- Insulating frame that holds one resistive wafer and its three terminals in a potentiometer, and seals them from flux.
- Datum: shaft axis; wafer's printed face z = 0, panel towards +z, board face at x -6.5.
- Wafer: 8.5 disc, 0.4 thick, tab 5.3 wide to x -5.7; print out to radius 3.55.
- Terminals: 0.25 thick on that face, at y 0 and ±2.5, leaving towards the board.
- Front plate: joint at z 2.625, 9.5 wide, x -5.4 to 4.85; peg sockets 1.2 x 0.6.
- Next frame: joint at z -1.125, pegs 1.1 x 0.45. All pegs at (-3.6, 3.7), (3.6, -3.7).
- Rivets: 1.1, through (-3.6, -3.7), (3.6, 3.7).
- Turning inside: rotor 7.4 across; above it a stop lug, radius 4, underside at z 2.475. Behind the wafer, the next frame's rotor, also 7.4 across, reaches in to z -0.9.
- Room: 10.5 wide, up to x 6.
- Board soldering; -20 to 70 °C.
- 2,000,000 a year.

Sealing decides the process: the frame is moulded round wafer and terminals, so resin closes every path along a pin. Glass-filled PBT insulates, stays stiff in thin walls and stands brief soldering heat.

The mould parts at the wafer's face, with 0.5 degrees of draft both ways. A 7.9 mm pocket clears the rotor and buries 0.3 mm of the wafer's rim. It also leaves 0.4 mm of bare laminate outside the print for the mould to shut on. The walls beside it are 0.8 mm, which makes the body 9.5 mm wide.

The stop lug hangs 0.15 mm below the front joint, so the rim is recessed to 8.25 mm diameter, 0.2 mm clear beneath the lug. Pegs in front and sockets behind line up the stack, and 1.2 mm holes pass the rivets.

Two ribs stand on the board and hold the frame 0.3 mm off it. The board-side edge is cut back to x -5.4 below the front plate, leaving an open trap for flux.

CAD program (FreeCAD, mm):

```python
"""Front housing."""

import math
import FreeCAD as App
import Part
from FreeCAD import Vector

WIDTH, BACK_X, FACE_X, BOARD_X, NOTCH_X = 9.5, 4.85, -6.2, -6.5, -5.4
COVER_T, GANG, FRONT_H, PLATE_T = 0.8, 2.5, 3.75, 2.5
PLATE_Z = COVER_T + GANG + FRONT_H
MOUNT_Z = PLATE_Z + PLATE_T  # the face that seats on the panel
CORNER_R = 0.6
DRAFT = 0.5
LEDGE_H, RIB_Y, RIB_FLANK, NICK, NICK_X, NICK_Y = 3.05, 3.9, 0.25, 0.45, -6, 4.05
POCKET_D = 7.9
RIVET_X, RIVET_Y, HOLE_D = 3.6, 3.7, 1.2
RIVETS = [(-RIVET_X, -RIVET_Y), (RIVET_X, RIVET_Y)]
PEGS = [(x, -y) for x, y in RIVETS]
PEG_D, PEG_H, SOCKET_H = 1.1, 0.45, 0.6
STOP_ROOM_D = 8.25
STOP_ROOM_H = 1.1
LEAD_IN = 0.2
STOP_T = 1
LUG_PLAY = 0.2
SPRING_H = 0.25
KEY_Z = PLATE_Z + STOP_ROOM_H - SPRING_H
STOP_Z = KEY_Z - STOP_T
PIN_W, PIN_T, PIN_PITCH, FIRST_ROW = 0.9, 0.25, 2.5, 5
KINK_W = 0.65
HEAD_X, HEAD_L, HEAD_SIDE = -5.8, 0.7, 0.55
CLINCH_X, CLINCH_Y, CLINCH_D, TANG_W, TANG_FOOT = -4.65, 1.5, 0.8, 0.5, 0.6
HOOK_X = CLINCH_X - PIN_T
WAFER_D, WAFER_T, WAFER_X, WAFER_TAB, WAFER_R = 8.5, 0.4, -5.7, 5.3, 0.5
FRONT_Z = MOUNT_Z - FIRST_ROW - PIN_T / 2  # the front wafer's printed face
FLOOR_H = FRONT_Z - COVER_T - GANG  # from a housing's back to that face
BEND_R = WAFER_T / 2
UP = Vector(0, 0, 1)


def make_wafer():
    """The resistive element's plate, with its face on z = 0."""
    disc = Part.makeCylinder(WAFER_D / 2, WAFER_T, Vector(0, 0, -WAFER_T))
    tab = Part.makeBox(-WAFER_X, WAFER_TAB, WAFER_T, Vector(WAFER_X, -WAFER_TAB / 2, -WAFER_T))
    wafer = disc.fuse(tab).removeSplitter()
    corners = [
        e for e in wafer.Edges
        if abs(e.tangentAt(e.FirstParameter).z) > 0.99 and e.CenterOfMass.x < 0
    ]
    wafer = wafer.makeFillet(WAFER_R, corners)
    for side in (-1, 0, 1):
        wafer = wafer.cut(Part.makeCylinder(CLINCH_D / 2, WAFER_T, Vector(CLINCH_X, side * CLINCH_Y, -WAFER_T)))
    return wafer


def terminal(side):
    """z = 0 is the wafer's face. The tang is clinched to 180 degrees and soldered in its plated hole."""
    pin_w = PIN_W if side else KINK_W
    pin = Part.makeBox(HEAD_X - BOARD_X, pin_w, PIN_T, Vector(BOARD_X, side * PIN_PITCH - pin_w / 2, 0))
    head_w = abs(side) * (PIN_PITCH - CLINCH_Y) + 2 * HEAD_SIDE
    head = Part.makeBox(
        HEAD_L, head_w, PIN_T, Vector(HEAD_X, side * (PIN_PITCH + CLINCH_Y) / 2 - head_w / 2, 0)
    )

    def at(x, z):
        return Vector(x, side * CLINCH_Y - TANG_W / 2, z)

    tang = Part.Face(Part.Wire([
        Part.makeLine(at(HEAD_X + HEAD_L, 0), at(HOOK_X, 0)),
        Part.Arc(at(HOOK_X, 0), at(HOOK_X + BEND_R, -BEND_R), at(HOOK_X, -WAFER_T)).toShape(),
        Part.makeLine(at(HOOK_X, -WAFER_T), at(HOOK_X - TANG_FOOT, -WAFER_T)),
        Part.makeLine(at(HOOK_X - TANG_FOOT, -WAFER_T), at(HOOK_X - TANG_FOOT, -WAFER_T - PIN_T)),
        Part.makeLine(at(HOOK_X - TANG_FOOT, -WAFER_T - PIN_T), at(HOOK_X, -WAFER_T - PIN_T)),
        Part.Arc(
            at(HOOK_X, -WAFER_T - PIN_T), at(HOOK_X + BEND_R + PIN_T, -BEND_R), at(HOOK_X, PIN_T)
        ).toShape(),
        Part.makeLine(at(HOOK_X, PIN_T), at(HEAD_X + HEAD_L, PIN_T)),
        Part.makeLine(at(HEAD_X + HEAD_L, PIN_T), at(HEAD_X + HEAD_L, 0)),
    ])).extrude(Vector(0, TANG_W, 0))
    return pin.fuse(head).fuse(tang)


def frame_half(height):
    """The frame on one side of its parting plane, z = 0, drafted away from it."""
    inset = height * math.tan(math.radians(DRAFT))
    rise = Vector(0, 0, height)
    corners = [
        (FACE_X, -RIB_Y, 0),  # two ribs stand on the circuit board
        (BOARD_X, -RIB_Y - RIB_FLANK, 0),
        (BOARD_X, -WIDTH / 2 + RIB_FLANK, 0),
        (FACE_X, -WIDTH / 2, 0),
        (BACK_X, -WIDTH / 2, CORNER_R),
        (BACK_X, WIDTH / 2, CORNER_R),
        (FACE_X, WIDTH / 2, 0),
        (BOARD_X, WIDTH / 2 - RIB_FLANK, 0),
        (BOARD_X, RIB_Y + RIB_FLANK, 0),
        (FACE_X, RIB_Y, 0),
    ]
    points = [Vector(x, y, 0) for x, y, r in corners]
    # inward normal of the side that ends at each corner
    normals = [UP.cross(points[i] - points[i - 1]).normalize() for i in range(len(points))]

    walls = []
    lows, highs = [], []  # where the sides meet each corner, below and above
    low_arcs, high_arcs = [], []
    for i, point in enumerate(points):
        r = corners[i][2]
        n1, n2 = normals[i], normals[(i + 1) % len(points)]
        mitre = (n1 + n2) * (1 / (1 + n1.dot(n2)))
        convex = n1.cross(n2).z > 0
        if convex and r == 0:
            tip = point + mitre * inset + rise
            lows.append((point, point))
            highs.append((tip, tip))
            low_arcs.append([])
            high_arcs.append([])
            continue
        # round corners, and inner corners that open into a cone
        centre = point + mitre * r
        middle = (n1 + n2).normalize()
        low = (centre - n1 * r, centre - n2 * r)
        high = (centre + rise - n1 * (r - inset), centre + rise - n2 * (r - inset))
        angle = math.degrees(n1.getAngle(n2))
        walls.append(Part.makeLine(low[0], high[0]).revolve(centre, UP, angle if convex else -angle))
        lows.append(low)
        highs.append(high)
        low_arcs.append([Part.Arc(low[0], centre - middle * r, low[1]).toShape()] if r > 0 else [])
        high_arcs.append([Part.Arc(high[0], centre + rise - middle * (r - inset), high[1]).toShape()])

    low_edges, high_edges = [], []
    for i in range(len(points)):
        a, b = lows[i - 1][1], lows[i][0]
        c, d = highs[i][0], highs[i - 1][1]
        walls.append(Part.Face(Part.makePolygon([a, b, c, d, a])))
        low_edges += [Part.makeLine(a, b)] + low_arcs[i]
        high_edges += [Part.makeLine(d, c)] + high_arcs[i]

    caps = [Part.Face(Part.Wire(low_edges)), Part.Face(Part.Wire(high_edges))]
    block = Part.Solid(Part.Shell(walls + caps))
    pocket = Part.makeCone(POCKET_D / 2, POCKET_D / 2 + inset, height)
    return block.cut(pocket)


def housing(height):
    """A frame round the element, parted at the wafer's face, z = 0."""
    top = height - FLOOR_H
    frame = frame_half(top).fuse(frame_half(FLOOR_H).mirror(Vector(0, 0, 0), UP))
    for x, y in RIVETS:
        frame = frame.cut(Part.makeCylinder(HOLE_D / 2, height, Vector(x, y, -FLOOR_H)))
    for x, y in PEGS:
        frame = frame.cut(Part.makeCylinder(HOLE_D / 2, SOCKET_H, Vector(x, y, -FLOOR_H)))
        lead = LEAD_IN / 2
        peg = Part.makeCylinder(PEG_D / 2, PEG_H - lead, Vector(x, y, top))
        tip = Part.makeCone(PEG_D / 2, PEG_D / 2 - lead, lead, Vector(x, y, top + PEG_H - lead))
        frame = frame.fuse(peg.fuse(tip))
    frame = frame.cut(make_wafer())
    for side in (1, 0, -1):
        frame = frame.cut(terminal(side))
    return frame


body, ledge = housing(FRONT_H), LEDGE_H - FLOOR_H

# flux trap under the plate's nose
notch = Part.makeBox(WIDTH, 2 * WIDTH, FRONT_H, Vector(NOTCH_X - WIDTH, -WIDTH, ledge))

# a nick at the top of each rib
nicks = [
    Part.makeBox(2 * NICK, NICK, NICK, Vector(NICK_X - 2 * NICK, side * NICK_Y - NICK / 2, ledge - NICK))
    for side in (-1, 1)
]

# the stop plate's lug turns clear of the rim
stop_room = Part.makeCylinder(STOP_ROOM_D / 2, STOP_T, Vector(0, 0, STOP_Z - LUG_PLAY - FRONT_Z))

result = body.cut(notch)
for nick in nicks:
    result = result.cut(nick)
result = result.cut(stop_room).removeSplitter()
Part.show(result)
```
